Job: close the inner side of a stator slot, so that no wire can reach the mouth or the rotor that spins just beyond it.

- Slot: 80 mm long, 5.7 mm wide at radius 31.2, each flank leaning out by 10° toward the floor; mouth 2.4 mm wide, in the middle
- Both flanks carry an insulating liner 0.35 mm thick, which starts at radius 31.3 and stands 3 mm out of the stack at both ends.
- It is drawn in lengthwise together with the coil, then set in resin.
- 300 V DC between copper and iron; class F, 155 °C
- The copper needs most of the slot's depth.
- 18 in a motor, 5,000 motors a year

A flat strip would close the mouth but leave a path from the copper round its edges to the tooth tips. I use a U instead. Its back lies under the mouth and its legs run 4 mm down inside the liner, with 3.4 mm of straight overlap on each side.

The back is 5.0 mm wide, so it reaches about 1.3 mm over the tooth tip at each side of the 2.4 mm mouth and cannot slip through. The legs lean with the flanks. The coil presses them against the liner until the resin sets.

The sheet is class F PET laminate, 0.35 mm thick, which costs the copper little depth. It comes as a formed profile and is cut to 86 mm, flush with the liner at both ends.

The model, in build123d:

```python
"""Slot wedge."""

from math import cos, radians, tan
from build123d import *

SHEETS = 160
SHEET_T = 0.5
STACK_L = SHEETS * SHEET_T
SLOTS = 18
TOOTH_W = 5.2
SLOT_TOP = 31.2
SLOT_ANGLE = 360 / SLOTS
LINER_T = 0.35
LINER_OUT = 3
WEDGE_T, WEDGE_R, WEDGE_LEG = LINER_T, 0.7, 4  # a U that laps 3.4 inside the liner


def slope(angle):
    return tan(radians(angle))


def outline(corners, plane=Plane.XY):
    """A closed outline; a third number rounds that corner."""
    with BuildSketch(plane) as sketch:
        Polygon(*[corner[:2] for corner in corners], align=None)
        for radius in sorted({corner[2] for corner in corners if len(corner) == 3}):
            places = [Vector(corner[:2]) for corner in corners if corner[2:] == (radius,)]
            fillet([v for v in sketch.vertices() if any((Vector(v) - place).length < 1e-6 for place in places)], radius)
    return sketch.sketch


def flipped(corners):
    """The corners of an outline that is symmetric about its first axis, from those of its upper half."""
    return [(x, -y, *rest) for x, y, *rest in corners[::-1]] + corners


def slot_half(u, inset=0):
    """Half the width of a slot, or of what lies inset in it, at the distance u from the axis."""
    return u * slope(SLOT_ANGLE / 2) - (TOOTH_W / 2 + inset) / cos(radians(SLOT_ANGLE / 2))


WEDGE_END = SLOT_TOP + WEDGE_LEG


def wedge_side(inset):
    """A corner and the end of a leg, on the wedge's outside (0) or inside (its thickness)."""
    return [(SLOT_TOP + inset, slot_half(SLOT_TOP + inset, LINER_T + inset), WEDGE_R - inset), (WEDGE_END, slot_half(WEDGE_END, LINER_T + inset))]


with BuildPart() as wedge:
    with BuildSketch(Plane.XY.offset(-LINER_OUT)):
        add(outline(flipped(wedge_side(0))))
        add(outline(flipped(wedge_side(WEDGE_T))), mode=Mode.SUBTRACT)
    extrude(amount=STACK_L + 2 * LINER_OUT)

result = wedge.part
```
